- Hollow gear that passes a motor's drive to a 50:1 gearbox in a robot's elbow, turning at up to 3,350 rpm with 2 N·m at most.
- Datum: z 0 at the shoulder of the gearbox's input shaft; z runs to the rear.
- Input shaft: 34 mm, reaching in to z 20, with a key 6 mm wide and 2.3 mm proud from z 3 to 17.
- Motor pinion: module 1.5, 36 teeth, toothed from z 86 to 104, axis 63 mm away.
- Rear support: ball bearing 45 × 58 × 7 mm, from z 112 to 119.
- A 25 mm cable pipe runs through the middle at a different speed and mustn't touch.
- Runs in grease. It must slide onto the shaft by hand.
- The shop can't grind tooth flanks.
- 500 a year.

With 63 mm between axes and 36 teeth on the pinion, this gear gets 48. At 2 N·m the tooth force is only 56 N, so the hole through the middle sets the size, not the teeth.

A straight 34 mm bore fits the shaft and clears the pipe by 4.5 mm all round. The keyway is broached right through, because a broach needs a way out. Under the bearing seat 3 mm of wall remains above it. The long sleeve is 48 mm across and bridges the 86 mm from the shaft's shoulder to the pinion. Behind the 14 mm wide teeth, a 49 mm shoulder locates the bearing.

The material is 16MnCr5, turned, hobbed and case-hardened; bore and bearing seat are ground. The flanks stay as hobbed. They are cut 0.075 mm thin for play, which after 50:1 is 0.14 arc minutes from this gear.

CAD program (CadQuery, mm):

```python
"""J4 spindle gear."""

import math
import cadquery as cq

LEAD_IN = 0.5
BACKLASH = 0.05


def polar(radius, angle):
    return radius * math.cos(math.radians(angle)), radius * math.sin(math.radians(angle))


def steps(z, *lengths, edge=LEAD_IN, inside=False):
    """The profile of (diameter, up to z) steps, with every outer corner chamfered."""
    points, metal = [], edge if inside else -edge
    for k, (d, end) in enumerate(lengths):
        free = [not 0 <= n < len(lengths) or (lengths[n][0] - d) / metal > 2 for n in (k - 1, k + 1)]
        points += [(d / 2 + metal, z), (d / 2, z + edge)] if free[0] else [(d / 2, z)]
        points += [(d / 2, end - edge), (d / 2 + metal, end)] if free[1] else [(d / 2, end)]
        z = end
    return points


def tip(module, teeth):
    return module * (teeth + 2)


def journal(d):
    """The k5 seat that grips a bearing's turning inner ring."""
    return d + (0.004 if d <= 18 else 0.008)


ELBOW_BACK = 0
J4_GEAR_MODULE, J4_GEAR_TEETH = 1.5, 48
J4_GEAR_Z0, J4_GEAR_Z1 = 86, 100
J4_SHAFT_D = 34
J4_KEY_WIDTH, J4_KEY_SUNK = 6, 3.7  # DIN 6885 A, square
SPINDLE_Y = -112
SPINDLE_END = ELBOW_BACK + 7 - SPINDLE_Y

# (radius, z) with z rising
outside = steps(
    0,
    (48, J4_GEAR_Z0),
    (tip(J4_GEAR_MODULE, J4_GEAR_TEETH), J4_GEAR_Z1),
    (49, ELBOW_BACK - SPINDLE_Y),
    (journal(45), SPINDLE_END),
    edge=0.3,
)
inside = steps(0, (J4_SHAFT_D, SPINDLE_END), inside=True)


def keyway_top(d, width, sunk):
    return d / 2 + width - sunk + 0.2


def tooth_gaps(module, teeth, z0, z1):
    """Involute gaps, 20 degrees; a tooth stands on +x."""
    pitch_r = module * teeth / 2
    base_r, root_r, out_r = pitch_r * math.cos(math.radians(20)), pitch_r - 1.25 * module, pitch_r + 1.2 * module

    def involute(r):
        a = math.acos(min(base_r / r, 1))
        return math.tan(a) - a

    def half_gap(r):
        return math.degrees((math.pi / 2 + BACKLASH) / teeth - involute(pitch_r) + involute(r))

    flank = [polar(r, half_gap(r)) for r in (root_r, pitch_r, out_r)]
    other = [(x, -y) for x, y in flank]
    gap = (
        cq.Workplane("XY", origin=(0, 0, z0))
        .moveTo(*flank[0])
        .threePointArc(flank[1], flank[2])
        .lineTo(*other[2])
        .threePointArc(other[1], other[0])
        .close()
        .extrude(z1 - z0)
        .val()
    )
    return (
        cq.Workplane("XY")
        .polarArray(0, 180 / teeth, 360, teeth)
        .eachpoint(lambda loc: gap.moved(loc))
    )


blank = (
    cq.Workplane("XZ")
    .polyline([*outside, *reversed(inside)])
    .close()
    .revolve(360, (0, 0, 0), (0, 1, 0))
)

hub_keyway = cq.Workplane("XY").box(
    keyway_top(J4_SHAFT_D, J4_KEY_WIDTH, J4_KEY_SUNK),
    J4_KEY_WIDTH,
    SPINDLE_END,
    centered=(False, True, False),
)

result = blank.cut(hub_keyway).cut(tooth_gaps(J4_GEAR_MODULE, J4_GEAR_TEETH, J4_GEAR_Z0, J4_GEAR_Z1))
```
